On this pin turns the handle of a plastic drive tray. Heights are in mm from the tray's mid-height.

- The tray's knuckle reaches from −5.75 to 5.75. A torsion spring with a 2.8 bore surrounds the pin between −3.5 and 3.5.
- The handle has one ear above and one below the knuckle, each from 5.9 to 7.7. Both must turn freely through 75°, and pressing the pin home must never pinch them.
- Nothing may stand beyond ±7.7.
- Sideways load: 55 N, shared by the ears.
- The pin goes in from above, after spring and handle, and must stay in for good.
- Bores in ears and knuckle will be cut to suit it.
- 300,000 a year.

A headed pin, 2 mm in diameter, passes through the spring with room to spare. It is cold-headed from C10C steel and phosphated, which suits the volume.

The lower ear is the weak place. Half the load, 27.5 N, acts 1.05 mm from the knuckle: 27.5 × 1.05 / 0.785 = 37 MPa, little for steel.

The pin is a press fit in the knuckle and free in the ears. A smooth shank is not enough to keep it in for good: plastic relaxes, and the tolerances of pin and moulded bore can use up the 0.02 mm by which a 1.98 mm bore grips it. So the shank has a rolled diamond knurl, 2.15 mm over the crests, from 3.8 to 5.5, where it bites into the knuckle above the spring, (2.15 − 1.98) / 2 = 0.085 mm deep, and touches neither ear. The program draws the knurl as a plain band over its crests. Under the head is a collar, 2.8 mm in diameter and 1.45 mm long. It meets the knuckle's top and ends the press stroke, so the head cannot clamp the upper ear, which turns on the collar. The head is 3.8 mm wide and 0.5 mm thick and lies flush at 7.7. At 15.3 mm long, the pin ends 0.1 mm inside the lower limit, with a small point to find the bores.

The part in OpenSCAD (millimetres):

```openscad
// Pivot pin. Here z = 0 is the top of its head, 7.7 above the tray's mid-height.

$fn = 96;

HEIGHT = 15.4;
TOP = HEIGHT / 2;
PIN_PLAY = 0.15;
EAR_Z = 5.9;
PIN_D = 2;
PIN_L = 15.3;
PIN_HEAD_D = 3.8;
PIN_HEAD_H = 0.5;  // its head lies flush in the upper ear
KNUCKLE_Z = EAR_Z - PIN_PLAY;
COLLAR_D = 2.8;
KNURL_D = 2.15;
KNURL_Z = [3.8, 5.5];  // rolled diamond knurl, drawn plain over its crests; heights from the tray's mid-height

// A chamfered pin that hangs from the top of its head.
module pin(head_d, length, collar = 0) {
    r = PIN_D / 2;
    head = head_d / 2;
    under = -PIN_HEAD_H;
    neck = collar > 0
        ? [[r, under - collar], [COLLAR_D / 2, under - collar], [COLLAR_D / 2, under]]
        : [[r, under]];

    rotate_extrude()
        polygon(concat(
            [[0, -length], [r - 0.2, -length], [r, 0.3 - length]],
            neck,
            [[head, under], [head, -0.2], [head - 0.2, 0], [0, 0]]
        ));
}

module knurl() {
    translate([0, 0, KNURL_Z[0] - TOP])
        cylinder(d = KNURL_D, h = KNURL_Z[1] - KNURL_Z[0]);
}

union() {
    pin(PIN_HEAD_D, PIN_L, TOP - PIN_HEAD_H - KNUCKLE_Z);
    knurl();
}
```
